- Purpose: a watertight (IP67) lid over a servo motor's encoder, which also carries the encoder socket.
- Datum: the rear bracket's flat rear face and the shaft axis. Depths run rearward; x is seen from the shaft end.
- Bracket: outline 80 mm square with corner reliefs 26 mm from the axis; a centring ring 68.6 mm across, 2.2 mm high; M3 x 14 screws at (-21, 35) and every quarter turn, with 8 mm of thread.
- Gasket: 1 mm rubber, to be squeezed to 0.75 mm, with 5.6 mm holes round the screws.
- Inside: a board 55 mm across, with parts up to depth 14.2.
- Socket on the upper side: base 20 x 15 mm at x 13.6, depth 9; spigot 9.9 mm, 1.5 mm long, with an O-ring of 10 mm bore and 1 mm cord; two M2 screws reaching 3.5 mm in, at (6.6, -4.8) and opposite from its centre. A lead plug of 8 x 3.5 mm must pass through.
- Room: to depth 31, and 55 mm from the axis at the socket.
- Output: 60,000 a year.

A thin box with a raised pad and screw ears suits die casting in A380; a slide forms the pad.

- The end wall is 2.2 mm. The flats are 3.2 mm at the rim, to give the gasket a wider land.
- Four stops, 5.4 mm across and 0.75 mm high, stand inside the gasket's holes. They take the screws' force and set the squeeze. Rim and stops are milled in one set-up, so their difference stays true.
- Scallops let the screw heads sit on ears 6.75 mm thick. The M3 x 14 screws then enter the bracket by 6.5 mm.
- The inner corners beside the scallops run about 0.3 mm outside the bracket's ring and centre the cover.
- The socket's pad rises to 41.5 mm from the axis over a roof at 35 mm. That 6.5 mm holds blind M2 holes drilled 5.2 mm deep.
- A 10 mm hole passes the lead plug. The 12.6 mm counterbore, 0.8 mm deep, squeezes the O-ring by a fifth.

The part in build123d (millimetres):

```python
"""Encoder cover. z runs along the shaft toward its tip, y is up, and the bracket's rear face lies at z = -79: a depth d is z = -79 - d."""

from math import cos, radians, sin, sqrt, tan
from build123d import *

SQUARE = 80
RELIEF, RELIEF_R, EDGE_R = 26, 6, 1.5  # the four long corner reliefs
COVER_SEAM = -79
BODY_END = -97
DRAFT = 1
CORE_DRAFT = 2
STOCK = 0.6  # on the machined faces of the castings
LEAD_IN = 0.3
QUARTERS = (0, 90, 180, 270)
COVER_SCREW_AT = (-21, 35)
TAP_DRILL = {2: 1.6, 2.5: 2.05, 3: 2.5, 4: 3.3, 6: 5}
CLEARANCE = {2: 2.4, 2.5: 2.9, 3: 3.4, 4: 4.5}
GROOVE_DEPTH = 0.8
CAST_R = 1.5
FLOOR_R = 0.7
GASKET_GAP = 0.75
GASKET_STOP_D = 5.4
COVER_FACE, COVER_EAR = COVER_SEAM - GASKET_GAP, -86.5
SCALLOP_R, SCALLOP_EDGE_R, COVER_EDGE_R = 4, 1.3, 0.8
COVER_WALL, COVER_SIDE_WALL, COVER_ROOF = 2.2, 3.2, 35
PAD_X, PAD_Z, PAD_L, PAD_W, PAD_R, PAD_H = 13.6, -88, 20, 15, 4, 1.5
PAD_TOP = SQUARE / 2 + PAD_H
PAD_HOLE, PAD_SEAL_D, PAD_THREAD, PAD_DRILLED = 10, 12.6, 4.3, 5.2
SOCKET_SCREW_AT = (6.6, -4.8)


def polar(r, angle):
    return r * cos(radians(angle)), r * sin(radians(angle))


def turned(point, angle):
    """A point, or a corner with its radius, turned about the axis."""
    x, y, *radius = point
    c, s = polar(1, angle)
    return (x * c - y * s, x * s + y * c, *radius)


def round_about(points, angles=QUARTERS):
    return [turned(point, angle) for angle in angles for point in points]


def rounded_polygon(corners):
    """A face from corners (x, y, radius)."""
    with BuildSketch() as sketch:
        Polygon(*[corner[:2] for corner in corners], align=None)
        for radius in sorted({corner[2] for corner in corners} - {0}):
            spots = [Vector(corner[:2]) for corner in corners if corner[2] == radius]
            fillet([v for v in sketch.vertices() if any((Vector(v) - spot).length < 1e-5 for spot in spots)], radius)
    return sketch.sketch


def section(points):
    """The half section (diameter, z) of a round feature, ready to revolve."""
    with BuildSketch(Plane.XZ) as sketch:
        Polygon(*[(d / 2, z) for d, z in points], align=None)
    return sketch.sketch


def drafted(sketch, amount, angle):
    """Prisms on the sketch's faces that narrow by the angle as they rise; they widen if it is negative."""
    prisms = []
    for face in sketch.faces():
        way = face.normal_at() * amount
        prism = Solid.extrude(face, way)
        walls = [wall for wall in prism.faces() if abs(wall.normal_at().dot(way)) < 1e-6]
        prisms.append(prism.draft(walls, Plane(face.center(), z_dir=way), angle))
    return prisms


def edges_at(part, z):
    """The edges that lie level at a height."""
    return part.edges().filter_by(lambda edge: all(abs((edge @ k).Z - z) < 0.01 for k in (0, 0.5, 1)))


def tapped_hole(size, thread, drilled, sink=None, sink_angle=90):
    """A blind tapped hole that enters downward at the origin."""
    core, sink = TAP_DRILL[size], sink or size + 2 * LEAD_IN
    with BuildPart() as hole:
        revolve(section([(0, 0), (sink, 0), (size, (size - sink) / 2 / tan(radians(sink_angle / 2))), (size, -thread), (core, -thread), (core, -drilled),
                         (0, -drilled - core / 2 / tan(radians(70)))]), Axis.Z)
    return hole.part


def body_corners(inset=0):
    """The square with its four reliefs."""
    side, wall = SQUARE / 2 - inset, RELIEF - inset
    return round_about([(side, wall, EDGE_R - inset), (wall, wall, RELIEF_R + inset), (wall, side, EDGE_R - inset)])


def seen_from_above(y):
    """A level plane over the motor: its x is the motor's, its y runs to the rear."""
    return Plane((0, y, 0), x_dir=(1, 0, 0), z_dir=(0, 1, 0))


def cover_outline():
    """The body's outline less the four scallops for the cover's screws."""
    with BuildSketch() as outline:
        add(rounded_polygon(body_corners()))
        x, y = COVER_SCREW_AT
        for angle in QUARTERS:
            with Locations(Rot(0, 0, angle) * Pos(x + SCALLOP_R, y - SCALLOP_R)):
                RectangleRounded(20, 20, SCALLOP_R, align=(Align.MAX, Align.MIN), mode=Mode.SUBTRACT)
        edges = round_about([(x + SCALLOP_R, SQUARE / 2), (-RELIEF, y - SCALLOP_R)])
        fillet([outline.vertices().sort_by_distance(at)[0] for at in edges], SCALLOP_EDGE_R)
    return outline.sketch


def cover_room_corners():
    """The room for the encoder follows the outline; the flats are thicker for the gasket's land, and the roof under the socket."""
    side, wall = SQUARE / 2 - COVER_SIDE_WALL, RELIEF - COVER_WALL
    near, low = -COVER_SCREW_AT[0] - SCALLOP_R - COVER_WALL, COVER_SCREW_AT[1] - SCALLOP_R - COVER_WALL
    slant = 2 * (RELIEF + RELIEF_R) - (RELIEF_R + COVER_WALL) * sqrt(2)
    quarter = [(side, near, CAST_R), (low, near, SCALLOP_R + COVER_WALL), (low, slant - low, CAST_R), (wall, slant - wall, RELIEF_R + COVER_WALL), (wall, side, CAST_R)]
    roof_end = PAD_X - PAD_L / 2
    roof = [(wall, COVER_ROOF, CAST_R), (roof_end, COVER_ROOF, CAST_R), (roof_end - COVER_WALL, side, CAST_R)]
    return quarter[:-1] + roof + round_about(quarter, QUARTERS[1:])


def encoder_cover_casting():
    rim = COVER_FACE + STOCK
    face = Plane.XY.offset(rim)
    with BuildPart() as casting:
        extrude(face * cover_outline(), amount=BODY_END - rim, taper=DRAFT)
        fillet(casting.edges().group_by(Axis.Z)[0], COVER_EDGE_R)
        extrude(face * rounded_polygon(body_corners()), amount=COVER_EAR - rim, taper=DRAFT)
        with BuildSketch(seen_from_above(PAD_TOP - 2 * PAD_H)):
            with Locations((PAD_X, -PAD_Z)):
                RectangleRounded(PAD_L + 0.2, PAD_W + 0.2, PAD_R)
        extrude(amount=2 * PAD_H, taper=CORE_DRAFT)
        with BuildSketch(face):  # four stops take the screws' force and set the gasket's squeeze
            with Locations(*round_about([COVER_SCREW_AT])):
                Circle(GASKET_STOP_D / 2 + STOCK)
        extrude(amount=GASKET_GAP, taper=2 * CORE_DRAFT)
        add(drafted(face * rounded_polygon(cover_room_corners()), BODY_END + COVER_WALL - rim, CORE_DRAFT), mode=Mode.SUBTRACT)
        fillet(edges_at(casting, BODY_END + COVER_WALL), FLOOR_R)
    return casting.part


pad = seen_from_above(PAD_TOP).location * Pos(PAD_X, -PAD_Z)
with BuildPart() as cover:
    add(encoder_cover_casting())
    split(bisect_by=Plane.XY.offset(COVER_FACE), keep=Keep.BOTTOM)  # rim and stops are milled in one set-up
    with BuildSketch(Plane.XY.offset(COVER_FACE)):
        with Locations(*round_about([COVER_SCREW_AT])):
            Circle(GASKET_STOP_D / 2)
    extrude(amount=GASKET_GAP)
    with Locations(*round_about([COVER_SCREW_AT])):
        Hole(CLEARANCE[3] / 2)
    # the way for the leads, the O-ring's seat and the socket's threads
    with Locations(pad):
        CounterBoreHole(PAD_HOLE / 2, PAD_SEAL_D / 2, GROOVE_DEPTH, PAD_TOP - COVER_ROOF + 1)
        with Locations(*round_about([SOCKET_SCREW_AT], (0, 180))):
            add(tapped_hole(2, PAD_THREAD, PAD_DRILLED), mode=Mode.SUBTRACT)

result = cover.part
```
